A plasma cleaner's coil gets its power through a ceramic capacitor, and this piece bridges the two. Datum: the centre of the capacitor's top face.

- Capacitor: upright, 20 across and 20 high, with an M4 thread in its top; the foot round the thread is 10 across.
- Coil lead: copper tube, 5 outside and 3 inside, level and straight for its last 138, its axis 11.1 below the datum. It comes straight toward the capacitor's axis and ends 12 short of it. The joint is permanent.
- The coil is in place first; the capacitor then arrives from the side, and its screw goes in last.
- Below the capacitor, 20 down, a strap at 560 V reaches 6 from the axis: keep 5 clear.
- An earthed wall stands 28.5 from the axis on the coil's side. The lead crosses it in the middle of a 28 hole. The wall is slid on over the lead with this piece already joined to it, before the capacitor arrives.
- Radio-frequency current at about 10 MHz. Make 300 a year.

The lead ends beside the capacitor and 11 below its top, so the lug is a short angle: a level leg on the capacitor, an upright one down to the tube. One fold in 1 mm copper sheet makes it. The 12 width keeps inductance low, and copper solders readily to the tube.

The upright leg's near face is 14 from the capacitor's axis, 4 clear of its side. The tube passes through a 5.2 hole, stands 2 proud and is soldered all round. The leg ends 6 below the tube's axis, which leaves 3.4 of copper under the hole and 8.5 to the 560 V strap. The earthed wall is 13.5 away on the other side. Its 28 hole has to pass over the lug, whose top corners lie 13.5 from the tube's axis: that leaves 0.5, so the lug can't grow wider or taller.

The level leg has a 4.5 hole for the M4 screw. Once the lug is soldered to the coil, the capacitor slides in under it and the screw pulls the two together. The long lead springs to take up small errors in height, at about 4 N per mm; the short sheet is far stiffer.

CAD program (build123d, mm):

```python
"""Coil lug. From the top of the blocking capacitor down to the coil's anode lead."""

from build123d import *

X, Y, Z = (1, 0, 0), (0, 1, 0), (0, 0, 1)
NX = (-1, 0, 0)
STANDING = (Align.CENTER, Align.CENTER, Align.MIN)
CLEAR = {3: 3.4, 4: 4.5}
SHEET_T = 1.5
AXIS_Z = 161
COIL_X = 20
COIL_R = 88
COIL_PITCH = 15
COIL_TURNS = 5.75
COIL_TUBE = 5
COIL_L = COIL_PITCH * COIL_TURNS
LEAD_HOLE = COIL_TUBE + 0.2
ANODE_LEAD = (COIL_X - COIL_L / 2, AXIS_Z + COIL_R)
STRAP_T, STRAP_W = 1, 12
CAP_L = 20
DECK_Z = 122
STANDOFF_L = 12
BOARD_T = 1.6
BOARD_Z = DECK_Z - SHEET_T + STANDOFF_L
BOARD_TOP = BOARD_Z + BOARD_T
SOCKET_H = 14
TUBE_H = 80
ANODE_CAP_H = 18
ANODE_CAP_SOCKET = 7
ANODE_Z = BOARD_TOP + SOCKET_H + TUBE_H - ANODE_CAP_SOCKET + ANODE_CAP_H
LUG_Z, LUG_REACH = ANODE_Z + STRAP_T + CAP_L, 15


def place(point, way=Z, across=None):
    """Puts a piece's origin at point, its z along way and its x along across."""
    return Location(Plane(origin=point, z_dir=way, x_dir=across or (Y if way in (X, NX) else X)))


def drill(points, way, d, depth):
    with Locations(*[place(p, way) for p in points]):
        Cylinder(d / 2, depth, align=STANDING, mode=Mode.SUBTRACT)


def outline(corners, plane=Plane.XY):
    """A polygon of (u, v) or, for a rounded corner, (u, v, radius)."""
    points = [c[:2] for c in corners]
    if sum(a[0] * b[1] - b[0] * a[1] for a, b in zip(points, points[1:] + points[:1])) < 0:
        points.reverse()
    with BuildSketch(plane) as sketch:
        Polygon(*points, align=None)
        for u, v, radius in (c for c in corners if len(c) == 3):
            fillet(sketch.vertices().sort_by_distance((u, v, 0))[0], radius)
    return sketch.sketch


def folded(corners, t, plane):
    """The section of a sheet folded at right angles, inner radius t. The metal lies to the left of the corners."""
    points = [Vector(*c) for c in corners]
    lefts = [Vector(Z).cross(b - a).normalized() for a, b in zip(points, points[1:])]
    near, far = [corners[0]], [tuple(points[0] + lefts[0] * t)[:2]]
    for point, before, after in zip(points[1:], lefts, lefts[1:]):
        radii = (2 * t, t) if before.cross(after).Z > 0 else (t, 2 * t)
        near.append((point.X, point.Y, radii[0]))
        far.append((*tuple(point + (before + after) * t)[:2], radii[1]))
    return outline([*near, corners[-1], tuple(points[-1] + lefts[-1] * t)[:2], *far[::-1]], plane)


drop = ANODE_LEAD[1] - LUG_Z
with BuildPart() as lug:
    extrude(folded([(STRAP_W / 2, STRAP_T), (-LUG_REACH, STRAP_T), (-LUG_REACH, drop - STRAP_W / 2)], STRAP_T, Plane.YZ), STRAP_W / 2, both=True)
    drill([(0, 0, 0)], Z, CLEAR[4], STRAP_T)
    drill([(0, -LUG_REACH, drop)], Y, LEAD_HOLE, STRAP_T)

result = lug.part
```
